The carriage of a marking machine hooks over a beam and carries the striking head; 1,200 a year. Datum: the guide shaft's axis under the beam. A bearing block's front face lies 22 mm ahead, with M4 threads at ±5 mm, heights -3 and 7.5. The beam reaches 21 ahead and 51 up; a track 12 wide in its top, centred over the shaft, takes two 10 mm ball bearings hung from the carriage with their middles at height 48, one to each wall, one of them on an adjustable 6 mm bush. The head's 60 degree dovetail, 19 mm wide at its root 30 ahead and 28 long, slides between heights 13 and 61; a sprung pad presses 4.5 mm behind that root. Below the dovetail the head's body, 42 mm round and centred 49 ahead, reaches back to 28 ahead and must pass freely. A 3 mm pin, 7 mm off centre and 1.5 mm longer than the pad's reach, must stop at height 37. The head's bracket sits at height 61 on two M5 screws, 17.5 and 6 ahead. Recoil is 60 N upward, 49 ahead.

The load path is an L: down the beam's front to the bearing block and back over its top to the bearings. I saw it from aluminium angle and mill it, 34 mm wide with 8 mm legs, then anodise it black. The legs clear the beam by 1 mm in front and 2 mm on top.

The front leg holds the dovetail groove, 4.5 mm deep, with 3.5 mm left behind it. Recoil puts 60 x 49 / 48 = 61 N on a bearing. Over the 36 mm down to the block's screw heads that is 2.2 N m at most, 32 MPa in the 3.5 mm floor alone.

The four M4 screws are countersunk flush into the groove's floor, and their heads end 1 mm below the slide's lowest place. A slot 4 mm wide and 2 mm deep ends the pin's travel. A small cone cut at the top of the groove is a ramp that lets the sprung pad in. One bearing has an M3 thread, the other a 6.03 mm hole for its bush, with an M3 lock screw from the rear.

The model, in OpenSCAD:

```openscad
// Carriage. A length of angle that hooks over the beam.

$fn = 96;
eps = 0.01;

SIDES = [-1, 1];
CLEAR_M4 = 4.5;
SLIP = 0.03;
X_SHAFT_Z = 146;
TRACK_W = 12;
CARRIAGE_W = 34;
CARRIAGE_T = 8;
CARRIAGE_Z = 137;
CARRIAGE_BACK = -22;
CARRIAGE_SCREWS = [for (s = SIDES, z = [-3, 7.5]) [s * 5, z]];
SCREW_HEAD = 9;
// the dovetail that guides the head, and the ramp that lets its pad in
GROOVE_MOUTH = 20.5;
GROOVE_DEPTH = 4.5;
FLANK = 60;
GROOVE_LEAD = [4, 8, 1.5];
STOP_X_OFF = 7;
STOP_PIN = 3;
STOP_SLOT_W = 4;
STOP_SLOT_DEPTH = 2;
TOP_Z = 207;
TOP_REAR = -7;
TOP_SCREWS = [-17.5, -6];
ROLLER_D = 10;
ROLLERS = [for (s = SIDES) [-s * 6, s * ((TRACK_W - ROLLER_D) / 2 - 0.02)]];  // one on each wall of the track
ECCENTRIC = 6;
THROW = 0.5;
ECCENTRIC_AT = [ROLLERS[1][0] + THROW, ROLLERS[1][1]];
HOLDER_Z = 183;
HOLDER_FLOOR = 8;
Z_DOWN = 4;
SLIDE_W = 19;

CARRIAGE_FACE = CARRIAGE_BACK - CARRIAGE_T;
CARRIAGE_LOW = CARRIAGE_Z - X_SHAFT_Z;
CARRIAGE_HIGH = TOP_Z - X_SHAFT_Z;
STOP_Z = HOLDER_Z + HOLDER_FLOOR / 2;
STOP_SLOT_END = STOP_Z - Z_DOWN - X_SHAFT_Z + (STOP_SLOT_W - STOP_PIN) / 2;
GROOVE_FLOOR = CARRIAGE_FACE + GROOVE_DEPTH;
LOCK_SCREW = [ECCENTRIC_AT[0], ECCENTRIC_AT[1] + ECCENTRIC / 2 + 5, CARRIAGE_HIGH - CARRIAGE_T / 2];
half = CARRIAGE_W / 2;

// Half the dovetail's width at that depth behind the carriage's face.
function flank(depth) = SLIDE_W / 2 + depth / tan(FLANK);

module slab(x, y, z) {
    translate([x[0], y[0], z[0]])
        cube([x[1] - x[0], y[1] - y[0], z[1] - z[0]]);
}

module drill(places, d, depth) {
    for (p = places)
        translate([p[0], p[1], p[2] - depth - eps])
            cylinder(d = d, h = depth + 2 * eps);
}

module lead_in(p, d, size) {
    translate([p[0], p[1], p[2] - size])
        cylinder(r1 = d / 2, r2 = d / 2 + size + eps, h = size + eps);
}

module angle() {
    slab([-half, half], [CARRIAGE_FACE, CARRIAGE_BACK], [CARRIAGE_LOW, CARRIAGE_HIGH]);
    translate([0, 0, CARRIAGE_HIGH - CARRIAGE_T])
        linear_extrude(CARRIAGE_T) {
            translate([-half, CARRIAGE_FACE])
                square([CARRIAGE_W, TOP_REAR - CARRIAGE_FACE]);
            translate([0, TOP_REAR])
                circle(half);
        }
}

module groove() {
    translate([0, 0, CARRIAGE_LOW - eps])
        linear_extrude(CARRIAGE_HIGH - CARRIAGE_LOW + 2 * eps) {
            polygon([
                [-flank(0), CARRIAGE_FACE],
                [flank(0), CARRIAGE_FACE],
                [flank(GROOVE_DEPTH), GROOVE_FLOOR],
                [-flank(GROOVE_DEPTH), GROOVE_FLOOR]
            ]);
            translate([-GROOVE_MOUTH / 2, CARRIAGE_FACE - eps])
                square([GROOVE_MOUTH, GROOVE_DEPTH + eps]);
        }
    lead_in([0, GROOVE_FLOOR - GROOVE_LEAD[0], CARRIAGE_HIGH], GROOVE_LEAD[1], GROOVE_LEAD[2]);
}

module stop_slot() {
    hull()
        for (z = [STOP_SLOT_END, CARRIAGE_HIGH + STOP_SLOT_W])
            translate([STOP_X_OFF, GROOVE_FLOOR - eps, z])
                rotate([-90, 0, 0])
                    cylinder(d = STOP_SLOT_W, h = STOP_SLOT_DEPTH + eps);
}

module countersunk_hole(d, head) {
    translate([0, 0, -eps]) {
        cylinder(d = d, h = CARRIAGE_T);
        cylinder(r1 = head / 2 + eps, r2 = d / 2, h = (head - d) / 2 + eps);
    }
}

difference() {
    angle();
    groove();
    stop_slot();
    for (p = CARRIAGE_SCREWS)
        translate([p[0], GROOVE_FLOOR, p[1]])
            rotate([-90, 0, 0])
                countersunk_hole(CLEAR_M4, SCREW_HEAD);
    drill([for (y = TOP_SCREWS) [0, y, CARRIAGE_HIGH]], 5, CARRIAGE_T);
    drill([[ROLLERS[0][0], ROLLERS[0][1], CARRIAGE_HIGH]], 3, CARRIAGE_T);
    drill([[ECCENTRIC_AT[0], ECCENTRIC_AT[1], CARRIAGE_HIGH]], ECCENTRIC + SLIP, CARRIAGE_T);
    translate(LOCK_SCREW)
        rotate([-90, 0, 0])
            drill([[0, 0, 1]], 3, 6 + ECCENTRIC / 2);
}
```
